Tool hoses slide and twist inside a robot's forearm. This piece keeps them apart from the motor cables and the inside of the arm.

- Datum: outer face of the arm's rear cover, x = 0, on the roll axis.
- Hoses: a bundle up to 48 mm thick.
- Steel rings round it have a 55.4 mm bore. Flat cables lie against its outside in a channel.
- Rubber V-rings for a 55 mm shaft sit on both ends, each 7 mm wide: one behind the rear cover, one in front of an aluminium wall at x = 345.
- It goes in from the rear after the cables, and turns with the forearm. An M4 screw in the forearm can hold it at x = 149; the screw's tip reaches to 25.5 mm from the axis.
- The arm may warm by 50 K.
- One in each of 1,500 arms a year.

Hoses rub here all day, so the wall should be slippery and need no grease. Acetal is, and it comes as tube. Stock tube has a thicker wall, and its outside is sold oversize by more than the steel rings allow. So it is bored to 50 mm, turned to 55 mm +0/−0.2, cut to length and drilled.

The outside is 55 mm: it suits the V-rings and slips through the steel rings with 0.4 mm to spare. The bore is 50 mm, which leaves a 2.5 mm wall and 1 mm of room all round the thickest bundle.

The length is 354.5 mm. The rear end stands out by 11 mm for its V-ring. The front end stops 1.5 mm before the wall, because acetal grows more than aluminium: from the screw forward, 194.5 mm × 87 × 10⁻⁶ × 50 K ≈ 0.85 mm.

One 4.2 mm hole, 160 mm from the rear end, takes the screw's tip. That fixes the tube lengthwise and makes it turn with the arm, and the tip ends 0.5 mm short of the bore.

Both ends of the bore have a 1 mm radius, because square edges would chafe the hoses. For the same reason the hole is deburred on the inside.

The part in build123d (millimetres):

```python
"""Liner. z runs forward along the roll axis from the tube's rear end, which is at the brief's x = -11."""

import math
from typing import NamedTuple
from build123d import *

Y = Vector(0, 1, 0)
Z = Vector(0, 0, 1)


class Holes(NamedTuple):
    """Like holes, drilled along way from their mouths or screw seats."""
    at: list
    way: Vector
    d: float
    depth: float
    kind: str = "clear"  # or "tap" (blind), "tap through", "ream" (blind), "ream through", "spot" (a spot face)
    sink: tuple = ()  # counterbore above the seat: diameter, height
    pitch: float = 0  # of a fine thread


class Turned(NamedTuple):
    """A piece turned about z from z = 0: steps of (diameter, up to z). edge is the chamfer on its edges; 0 leaves them square."""
    outside: list
    inside: list = []
    edge: float = 0.5


def pilot_drill(d):
    """The drill that goes before a reamer."""
    return round(d - 0.2, 1) if d < 13 else d - 0.25


PITCH = {3: 0.5, 4: 0.7, 5: 0.8, 6: 1, 8: 1.25, 10: 1.5, 12: 1.75, 16: 2}
RUN_OUT, REAM_ROOM, DRILL_POINT = 2.5, 1, 140
LID_X = 431
COVER_T = 3
LINER_SCREW = Holes([(232, 0, -45.5)], Z, 4, 17.5, "tap through", sink=(8, 4))
LINER_GAP = 1.5  # room for the liner to grow when it is warm
LINER_X = (72, LID_X - COVER_T - LINER_GAP)  # the liner's two ends; x here, as for the screw, is 83 more than the brief's x
LINER = Turned([(55, LINER_X[1] - LINER_X[0])], [(50, LINER_X[1] - LINER_X[0])], 0)
LINER_HOLE = Holes([(0, 27.5, LINER_SCREW.at[0][0] - LINER_X[0])], -Y, 4.2, 3)  # deburred on the inside
BORE_ROUND = 1  # the radius at both ends of the bore, so that they don't chafe the hoses


def outline(corners, plane=Plane.XY):
    """A sketch through corners (u, v), or (u, v, radius) where the corner is rounded."""
    bends = []
    for before, (u, v, *radius), after in zip(corners[-1:] + corners[:-1], corners, corners[1:] + corners[:1]):
        here = Vector(u, v)
        a, b = (Vector(*before[:2]) - here).normalized(), (Vector(*after[:2]) - here).normalized()
        if radius and radius[0]:
            half = math.radians(a.get_angle(b)) / 2
            reach, bulge = radius[0] / math.tan(half), radius[0] / math.sin(half) - radius[0]
            bends.append([here + a * reach, here + (a + b).normalized() * bulge, here + b * reach])
        else:
            bends.append([here])
    edges = []
    for bend, following in zip(bends, bends[1:] + bends[:1]):
        if len(bend) == 3:
            edges.append(Edge.make_three_point_arc(*bend))
        edges.append(Edge.make_line(bend[-1], following[0]))
    return plane * Face(Wire(edges))


def spun(profile, at=(0, 0, 0), way=Z):
    """A profile of (radius, height) revolved about way."""
    return Plane(at, z_dir=way) * Solid.revolve(outline(profile, Plane.XZ), 360, Axis.Z)


def drilled(*patterns):
    """What drills, taps and reamers take out."""
    cuts = []
    for h in patterns:
        r, pitch = h.d / 2, h.pitch or PITCH.get(h.d, 0)
        profile = [(0, -h.sink[1]), (h.sink[0] / 2, -h.sink[1]), (h.sink[0] / 2, 0), (r, 0)] if h.sink else [(0, 0), (r, 0)]
        profile.append((r, h.depth))
        if h.kind in ("tap", "ream"):
            core, end = ((h.d - pitch) / 2, h.depth + RUN_OUT * pitch) if h.kind == "tap" else (pilot_drill(h.d) / 2, h.depth + REAM_ROOM)
            profile += [(core, h.depth), (core, end), (0, end + core / math.tan(math.radians(DRILL_POINT / 2)))]
        else:
            profile.append((0, h.depth))
        cuts += [spun(profile, p, h.way) for p in h.at]
    return cuts


def contour(steps, edge, out):
    """The (radius, z) line of turned steps; out is 1 outside and -1 in a bore."""
    line, start = [], 0
    for k, (d, end) in enumerate(steps):
        rises = [out * (d - steps[n][0]) / 2 if 0 <= n < len(steps) else 99 for n in (k - 1, k + 1)]
        first, last = (0 if d == 0 else rise if rise < edge + 0.25 else edge for rise in rises)
        line += [(d / 2 - out * first, start), (d / 2, start + first)] if first > 0 else [(d / 2, start)]
        line += [(d / 2, end - last), (d / 2 - out * last, end)] if last > 0 else [(d / 2, end)]
        start = end
    return [p for k, p in enumerate(line) if k == 0 or math.dist(p, line[k - 1]) > 0.001]


def half_section(t):
    """The sketch that is revolved to a turned piece."""
    inner = contour(t.inside, t.edge, -1) if t.inside else [(0, 0), (0, t.outside[-1][1])]
    return outline(contour(t.outside, t.edge, 1) + inner[::-1], Plane.XZ)


def turned(shape, *holes):
    with BuildPart() as piece:
        revolve(half_section(shape), Axis.Z)
        if holes:
            add(drilled(*holes), mode=Mode.SUBTRACT)
    return piece.part


with BuildPart() as liner:
    add(turned(LINER, LINER_HOLE))
    fillet([e for e in liner.edges().filter_by(GeomType.CIRCLE) if abs(e.radius - LINER.inside[0][0] / 2) < 0.01], BORE_ROUND)

result = liner.part
```
